A micro servo's body locates motor, sensor and gears. Datum: output axis at its top joint; x toward the motor, z up, mm. Gear pin, 1.21 m6: x 6.3, foot z −2.2. Output bush: shank 2.53×1.4, flange 3.2 seated at z −0.2. Motor: x 11.7, 10 diameter, 8 across its x flats, corners R0.5, front z −1.2, boss 3.47×0.6. Sensor below the bush: 9×2.6, top z −2.2, spigot 2.47, peg 1.4 at y −3.4. Board: 12.5×9.9, top z −7.1. First gear: 8.94 at x 6.3, from z 0; second: 10.47 at x 0, from z 0.95. Top cover's recess: 11 wide, arc centres x 0 and 11. Bottom cover: joint z −12.1, key R4.75×0.7 about motor. Four 1.4 screws: x −4.8 and 15.8, y ±4.7. Frame opening 24×12.6, centred x 5.5. Axes within 0.03. Bush: 50 N down, 44 N sideways; pin root 40 N; motor heat 5.4 W. 20,000 yearly.

Three axes within 0.03 mm and 5.4 W of motor heat point to metal, so I mill the case from 6061-T6 and anodise it. The outside, the tray and all three axes are cut from above in one set-up. The pockets follow from below.

The body is 23.2 x 12.0 mm, which clears the opening. A lip 0.7 high and 0.6 wide enters the top cover's recess with 0.05 of play and centres it.

The deck is 1.0 thick over the motor and 2.0 over the sensor. One 2.5 hole there takes the bush from above and the sensor's spigot from below, so the two line up. Between the pockets a rib 3.1 wide holds the pin in a blind hole 2.0 deep.

The motor pocket's corners are R2.5, but the can's are R0.5. Four drilled 2.5 holes clear them. The board pocket narrows from 5.05 to 4.55 radius at the board's top face, and that ledge locates the board.

The model, in OpenSCAD:

```openscad
// Middle case. The origin is at the middle of its length; the output axis is at x = -5.5 and the top joint at z = 16.4.

$fn = 96;
eps = 0.01;

CASE_LENGTH = 23.2;
CASE_WIDTH = 12.0;
CASE_CORNER = 0.4;
CASE_Z = 4.3;
DECK_Z = 16.4;
OUTPUT_X = -5.5;
CENTRES = 6.3;
MOTOR_CENTRES = 5.4;
PIN_X = OUTPUT_X + CENTRES;
MOTOR_X = PIN_X + MOTOR_CENTRES;
FIT = 0.05;
BREAK = 0.1;
LEAD_IN = 0.15;
PIN_DEPTH = 2.0;
PIN_HOLE = 1.191;
TRAY_Z = DECK_Z - 0.2;  // the floor under the gears
BUSH_D = 2.5;
REBATE_R = 5.5;  // end radius of the top cover's recess, which goes over the lip
DECK_T = 1.0;
POCKET_R = 5.05;
POCKET_CORNER = 2.5;
RIB_Z = 13.4;
POT_Z = 14.2;
CORNER_HOLE = 2.5;
CORNER_HOLES = [for (x = [-2.85, 2.85], y = [-2.6, 2.6]) [x, y]];  // they clear the corners of the motor's can
TRAY_R = 4.85;
LIP_H = 0.7;  // the lip round the tray centres the top cover and holds its thin sides out
SPIGOT_HOLE = 3.5;
KEY_R = 4.8;
KEY_DEPTH = 0.8;
SCREW_HOLE = 1.5;
SCREWS = [for (x = [-10.3, 10.3], y = [-4.7, 4.7]) [x, y]];
CEILING_Z = TRAY_Z - DECK_T;
MOTOR_D = 10;
MOTOR_FLATS = 8;
POT_D = 9.0;
PEG_Y = -3.4;
LEDGE_R = POT_D / 2 + FIT;  // above the board the pocket is only as wide as the potentiometer; the board lies against that ledge
BOARD_Z = 8.5;
BOARD_T = 0.8;

module motor_outline(play, corner) {
    offset(r = corner) offset(delta = -corner)
        intersection() {
            circle(MOTOR_D / 2 + play);
            square([MOTOR_FLATS + 2 * play, MOTOR_D + 1], center = true);
        }
}

// The room for board and motor: round under the output, the motor's shape at the far end.
module pocket_outline(radius) {
    translate([OUTPUT_X, 0]) circle(radius);
    translate([OUTPUT_X, -radius]) square([MOTOR_X - OUTPUT_X, 2 * radius]);
    translate([MOTOR_X, 0]) motor_outline(FIT, POCKET_CORNER);
}

module chamber_outline(radius) {
    hull()
        for (x = [OUTPUT_X, -OUTPUT_X])
            translate([x, 0]) circle(radius);
}

module body() {
    translate([0, 0, CASE_Z])
        linear_extrude(DECK_Z - CASE_Z)
            offset(r = CASE_CORNER)
                square([CASE_LENGTH - 2 * CASE_CORNER, CASE_WIDTH - 2 * CASE_CORNER], center = true);
    translate([0, 0, DECK_Z - eps])
        hull() {
            linear_extrude(LIP_H - LEAD_IN + eps) chamber_outline(REBATE_R - FIT);
            linear_extrude(LIP_H + eps) chamber_outline(REBATE_R - FIT - LEAD_IN);
        }
}

difference() {
    body();

    translate([0, 0, TRAY_Z])
        linear_extrude(DECK_Z + LIP_H - TRAY_Z + eps) chamber_outline(TRAY_R);

    // Pockets from below, for board, potentiometer and motor; the rib between the last two holds the gear pin
    translate([0, 0, CASE_Z - eps])
        linear_extrude(BOARD_Z + BOARD_T - CASE_Z + eps) pocket_outline(POCKET_R);
    hull() {
        translate([0, 0, CASE_Z - eps])
            linear_extrude(eps) offset(delta = 2 * BREAK) pocket_outline(POCKET_R);
        translate([0, 0, CASE_Z])
            linear_extrude(2 * BREAK) pocket_outline(POCKET_R);
    }
    translate([0, 0, CASE_Z - eps])
        linear_extrude(RIB_Z - CASE_Z + eps) pocket_outline(LEDGE_R);
    translate([OUTPUT_X, 0, RIB_Z - eps])
        cylinder(r = LEDGE_R, h = POT_Z - RIB_Z + eps);
    translate([MOTOR_X, 0, RIB_Z - eps])
        linear_extrude(CEILING_Z - RIB_Z + eps) motor_outline(FIT, POCKET_CORNER);
    translate([MOTOR_X, 0, CASE_Z - eps]) {
        cylinder(r = KEY_R, h = KEY_DEPTH + eps);
        for (p = CORNER_HOLES)
            translate(p) cylinder(d = CORNER_HOLE, h = CEILING_Z - CASE_Z + eps);
    }

    for (h = [[OUTPUT_X, 0, BUSH_D], [MOTOR_X, 0, SPIGOT_HOLE], [OUTPUT_X, PEG_Y, SCREW_HOLE]])
        translate([h[0], h[1], POT_Z - eps])
            cylinder(d = h[2], h = TRAY_Z - POT_Z + 2 * eps);
    translate([PIN_X, 0, TRAY_Z - PIN_DEPTH])
        cylinder(d = PIN_HOLE, h = PIN_DEPTH + eps);
    for (h = [[PIN_X, PIN_HOLE], [OUTPUT_X, BUSH_D]])
        translate([h[0], 0, TRAY_Z - BREAK])
            cylinder(r1 = h[1] / 2, r2 = h[1] / 2 + BREAK + eps, h = BREAK + eps);
    for (p = SCREWS)
        translate([p[0], p[1], CASE_Z - eps])
            cylinder(d = SCREW_HOLE, h = DECK_Z - CASE_Z + 2 * eps);
}
```
